Design the cross frame where a drone's tail boom meets its main frame. Heights are from the chord plane, widths from the centre line.
- Skin outside: 112 mm wide, 50 up and 68 down, nearly elliptical, 0.45 thick. The frame fits inside it and holds its shape.
- Two side walls, 3 mm thick, inner faces at ±49, top edges at -13, end flush with the frame's rear face.
- Two motor webs, 2 mm thick, inner faces at ±20, pass through from -58 to +20.
- A 3 mm shelf, top at -52, ends here in two 12 mm tabs at ±9.
- Three 3.5 mm motor leads pass at -43, within ±10. Cooling air must pass too.
- In a hard landing the motor's 0.5 kg at 35 g, on its long overhang, presses the webs down here with up to 450 N.
- 200 a year.

The frame has to hand 450 N from the webs to the side walls, and otherwise only hold the skin's shape. A flat plate does both, so I cut it by laser from 3 mm plywood, which bonds well to the wooden neighbours.

The flanks are notched below -13, open to the outside. The plate thus hangs with a shoulder on the top edge of each wall. Each shoulder takes 225 N on 3 x 3 mm, or 25 MPa. That is high for plywood, so the glue down the notch has to share it.

The webs get closed slots 2.2 mm wide, and the shelf's tabs get mortises with 0.2 of play. A window 30 mm wide, from -47 to +26, passes the leads and air. Two upright slots of 44 x 15 let more air by and save weight. About 5 mm of wood stays on each side of the web slots.

The part in CadQuery (millimetres):

```python
"""Aft bulkhead."""

import math
import cadquery as cq

BOND = 0.1
SKIN = 0.45
UPPER, LOWER = 1, -1
RIGHT, LEFT = 1, -1
NOSE_Y = 824
FUSELAGE = [(0, 45, 45, 45, 2, 2), (60, 46.5, 46, 48, 2, 2), (135, 54, 49, 64, 2.05, 2.1), (214, 68, 53, 88, 2.1, 2.2),
            (287, 82, 56, 103, 2.15, 2.7), (380, 90, 59, 106, 2.2, 2.9), (470, 92, 60, 106, 2.2, 3), (560, 88, 59, 106, 2.3, 3),
            (650, 81, 57, 104, 2.4, 3), (740, 71, 53, 91, 2.4, 2.5), (NOSE_Y, 61, 47, 72, 2, 2)]
PLY = 3
AFT_Y = 150
WALL_X = 49
WALL_TOP = -13
WEB_X = 20
WEB_T = 2
WEB_ZS = (-58, 20)
FLOOR_Z, SHELF_Z, TAB_W = -88, -52, 12
SHELF_TABS = (-9, 9)


def polar(radius, angle):
    return radius * math.cos(math.radians(angle)), radius * math.sin(math.radians(angle))


def row_at(y):
    """The fuselage's row at y, on curves that pass through the given rows and never overshoot them."""
    rates = [[(v - u) / (b[0] - a[0]) for u, v in zip(a, b)] for a, b in zip(FUSELAGE, FUSELAGE[1:])]
    slopes = [rates[0], *([2 * p * q / (p + q) if p * q > 0 else 0 for p, q in zip(a, b)] for a, b in zip(rates, rates[1:])), rates[-1]]
    k = max([0] + [i for i, row in enumerate(FUSELAGE[:-1]) if row[0] <= y])
    h = FUSELAGE[k + 1][0] - FUSELAGE[k][0]
    t = (y - FUSELAGE[k][0]) / h
    return [(1 + 2 * t) * (1 - t) ** 2 * a + t * (1 - t) ** 2 * h * p + t * t * (3 - 2 * t) * b + t * t * (t - 1) * h * q
            for a, b, p, q in zip(FUSELAGE[k], FUSELAGE[k + 1], slopes[k], slopes[k + 1])]


def hoop(row, side, wall=0.0):
    """Half the fuselage's section, from right to left: its points and its end tangents."""
    y, half, high, deep, n_up, n_down = row
    size, n = (high, n_up) if side == UPPER else (deep, n_down)
    rays = [polar(1, 15 * k) for k in range(13)]
    reach = [(abs(c) ** n + abs(s) ** n) ** (-1 / n) for c, s in rays]
    points = [((half - wall) * r * c, side * (size - wall) * r * s) for (c, s), r in zip(rays, reach)]
    way = side * size * math.pi / 12
    return points, [(0, way), (0, -way)]


def hull_plate(y0, y1, thickness, wall=SKIN + BOND / 2):
    """A plate that fits inside the skins from y0 to y1, half of it to each side of z = 0."""
    row = [min(a, b) for a, b in zip(row_at(y0), row_at(y1))]
    upper, upper_ends = hoop(row, UPPER, wall)
    lower, lower_ends = hoop(row, LOWER, wall)
    steps = list(range(13))
    return (
        cq.Workplane("XY")
        .spline(upper, tangents=upper_ends, parameters=steps, scale=False)
        .spline(lower[::-1], tangents=lower_ends, parameters=steps, scale=False)
        .wire()
        .extrude(thickness)
        .translate((0, 0, -thickness / 2))
    )


def window(half, z0, z1, radius=8):
    return (
        cq.Workplane("XY")
        .box(2 * half, z1 - z0, 2 * PLY)
        .edges("|Z")
        .fillet(radius)
        .translate((0, (z0 + z1) / 2, 0))
    )


def upright_slots(x, thickness, z0, z1):
    """Slots for a pair of plates whose inner faces stand at x."""
    return (
        cq.Workplane("XY")
        .pushPoints([(side * (x + thickness / 2), (z0 + z1) / 2) for side in (RIGHT, LEFT)])
        .box(thickness + 0.2, z1 - z0 + 0.2, 2 * PLY)
    )


result = (
    hull_plate(AFT_Y, AFT_Y + PLY, PLY)
    .cut(window(WEB_X - 5, SHELF_Z + 5, WEB_ZS[1] + 6))
    .pushPoints([(-35, 0), (35, 0)])
    .slot2D(44, 15, 90)
    .cutThruAll()
    .pushPoints([(x, SHELF_Z - PLY / 2) for x in SHELF_TABS])
    .rect(TAB_W + 0.2, PLY + 0.2)
    .cutThruAll()
    .cut(upright_slots(WEB_X, WEB_T, *WEB_ZS))
    .cut(upright_slots(WALL_X, 4 * PLY, FLOOR_Z, WALL_TOP))  # it hangs on the ends of the side walls
)
```
